- Ties the left and right arms of a drone together beneath its gas cylinder, and carries the fuel cells and payload below.
- Datum: cylinder axis; x sideways, z up, in mm.
- Cylinder 210 across, on a pad 4.2 thick when squeezed. It is lowered in from above.
- Frame plates bear at z = +10 and z = -60. Their M5 screws are at x = ±150 and ±164, above and below; the cylinder's strap adds x = ±122 above.
- Keel plate bears at z = -229.5, with M5 studs at x = ±85.
- Cable looms pass at (±97, -117), each about 35 x 29.
- Gas valves pass between x = ±95, z = -210 and -150. A 6 mm hydrogen hose runs with the loom on the +x side.
- Below z = -60 the frame's opening is 276 wide.
- Worst load: 290 N upward at each side's rotor, 764 from the centre.
- 200 a year.

The load is bending across the aircraft: 290 N x 0.764 m = 222 N m at most, ignoring relief from the masses. All of it must pass under the cylinder, and I sized the thickness on that web. It is 35.8 mm deep between the saddle and the valve window. At 10 mm thick, Z is 2,140 mm³ and the stress 104 MPa, comfortable for 6061-T6. Ten millimetres also leaves 2.5 mm each side of an M5 thread in the edge.

I rout it from plate, then drill and tap the edges in a jig. The saddle has a radius of 109.2 mm and is open at the top. Horns reach out to x = ±171 between the frame plates, with a 40 x 32 mm opening in each. Loom windows are 41 x 35 mm, which leaves room for edge trim. They leave strips of about 8 mm outside them; these need a load test. The tightest place is here, not in the web: only 19.9 mm stands between the saddle and each loom window. Alone, it would see 290 N x 0.69 m = 200 N m on a Z of 663 mm³, which is 302 MPa and over the alloy's yield of 276 MPa. In 6061-T6 the outer strips must therefore carry their share, and I have no sum that shows they can. So the plate must change to 7075-T6, which yields at about 500 MPa: the tightest place then holds even alone. The test must still put the full 290 N on both arms. Every inside corner is rounded for the cutter.

The model, in CadQuery:

```python
"""Bulkhead. Ties the left and right arms together under the cylinder, and carries keel and payload.

z counts from the ground here, so the cylinder's axis lies at z = 585.
"""

import cadquery as cq

SIDES = (1, -1)
UP = 1
DOWN = -1
PITCH = {3: 0.5, 4: 0.7, 5: 0.8, 6: 1.0, 10: 1.0, 12: 0.75, 18: 1.5}  # ISO metric; from M10 up they are fine threads


def tapped(xs, z, way, d, depth):
    """Cutter for blind threads on both sides. Each has its tap drill's room under it."""
    core = round(d - PITCH[d], 1)
    drilled_depth = depth + 2 * PITCH[d]
    mouths = cq.Workplane("XY", origin=(0, 0, z)).pushPoints([(s * x, 0) for s in SIDES for x in xs])
    threads = mouths.circle(d / 2).extrude(way * depth)
    drills = mouths.circle(core / 2).extrude(way * drilled_depth)
    return threads.union(drills)


ARM_Z = 560
FRAME_H, PLATE_T = 70, 2.5
FRAME_LOW, FRAME_HIGH = ARM_Z - FRAME_H / 2, ARM_Z + FRAME_H / 2
BULKHEAD_T = 10
HORN_X = 171
HORN_SCREWS = (150, 164)
STRAP_SCREW_X = 122
BULKHEAD_WAIST_X, BULKHEAD_FOOT_X = 132, 116
LOOM_WINDOW, VALVE_WINDOW = (97, 468, 41, 35), (0, 405, 204, 70)  # x, z, width, height
LOOM_WINDOW_R = 9
KEEL_Z = 353
KEEL_TOP = KEEL_Z + PLATE_T
PILLAR_X = 85
TANK_D = 210
TANK_Z = 585
PAD_T = 6
PAD_SQUEEZE = 1.8
SADDLE_R = TANK_D / 2 + PAD_T - PAD_SQUEEZE

BULKHEAD_FACE = cq.Plane.named("XZ", origin=(0, BULKHEAD_T / 2, 0))


def window(points, w, h, r):
    """Cutter for rounded windows through the bulkhead."""
    return (
        cq.Workplane(BULKHEAD_FACE)
        .pushPoints(points)
        .rect(w, h)
        .extrude(BULKHEAD_T)
        .edges("|Y")
        .fillet(r)
    )


half = [(BULKHEAD_FOOT_X, KEEL_TOP), (BULKHEAD_WAIST_X, FRAME_LOW), (HORN_X, FRAME_LOW), (HORN_X, FRAME_HIGH)]
bulkhead = (
    cq.Workplane(BULKHEAD_FACE)
    .polyline([*half, *[(-x, z) for x, z in reversed(half)]])
    .close()
    .extrude(BULKHEAD_T)
)
bulkhead = bulkhead.edges("|Y").edges("<Z").fillet(4)
bulkhead = (
    bulkhead.edges("|Y")
    .filter(lambda e: abs(abs(e.Center().x) - BULKHEAD_WAIST_X) < 0.1)
    .fillet(5.5)
)

saddle = (
    cq.Workplane(BULKHEAD_FACE)
    .center(0, TANK_Z + SADDLE_R)
    .slot2D(4 * SADDLE_R, 2 * SADDLE_R, 90)
    .extrude(BULKHEAD_T)
)
x, z, w, h = LOOM_WINDOW
bulkhead = (
    bulkhead.cut(saddle)
    .cut(window([(s * x, z) for s in SIDES], w, h, LOOM_WINDOW_R))
    .cut(window([VALVE_WINDOW[:2]], *VALVE_WINDOW[2:], 20))
    .cut(window([(s * (HORN_X + SADDLE_R) / 2, ARM_Z) for s in SIDES], 40, 32, 8))
    .cut(tapped((*HORN_SCREWS, STRAP_SCREW_X), FRAME_HIGH, DOWN, 5, 11))
    .cut(tapped(HORN_SCREWS, FRAME_LOW, UP, 5, 11))
    .cut(tapped((PILLAR_X,), KEEL_TOP, UP, 5, 11))
)

result = bulkhead
```
